Please design the cross bar on which a robot's floor track stands. Two steel beams, each 100 wide, are welded on top, centred 150 either side of the track's middle. A cable channel is welded between them.

The bar must be anchored to a concrete floor with M12 anchors and levelled on site with M12 jack screws. Fitters need to reach both with the beams in place. As the robot passes, each beam presses with up to 1,000 N, and it may sink 0.5 mm at most with the bar resting on its jack screws alone. The beams' undersides should be no more than 20 above the floor. Cabinets leave 600 either side of the middle. 100 a year.

Anchors and jack screws have to stand outside the beams, so the bar is 540 long and shows 70 beyond each beam. Both holes lie 240 from the middle, side by side: a 14 clearance hole for the anchor and an M12 thread for the jack screw, 40 apart across the 100 width.

Between the jack screws the bar bends. At 100 x 15 each beam sinks 1000 x 90² x 1,080 / (6 x 210,000 x 28,125) = 0.25 mm. A bar 10 thick would sink 0.8. The 15 also gives the M12 thread more than its own diameter in depth, and keeps the beams under the 20 limit.

It is flat steel bar, sawn, drilled and tapped, then coated after the beams are welded on.

CAD program (build123d, mm):

```python
"""Sleeper."""

from build123d import *

Z = Vector(0, 0, 1)
ON = (Align.CENTER, Align.CENTER, Align.MIN)
CUT = Mode.SUBTRACT
SLEEPER_T = 15


def block(x0, x1, y0, y1, z0, z1, mode=Mode.ADD):
    with Locations((x0, y0, z0)):
        Box(x1 - x0, y1 - y0, z1 - z0, align=Align.MIN, mode=mode)


def rods(d, starts, way, length, mode=Mode.ADD):
    with Locations(*[Plane(start, z_dir=way) for start in starts]):
        Cylinder(d / 2, length, align=ON, mode=mode)


def holes(d, starts, way, depth):
    rods(d, starts, way, depth, CUT)


with BuildPart() as sleeper:
    block(-50, 50, -270, 270, 0, SLEEPER_T)
    holes(14, [(-20, y, 0) for y in (-240, 240)], Z, SLEEPER_T)  # floor anchors
    holes(12, [(20, y, 0) for y in (-240, 240)], Z, SLEEPER_T)  # jack screws

result = sleeper.part
```
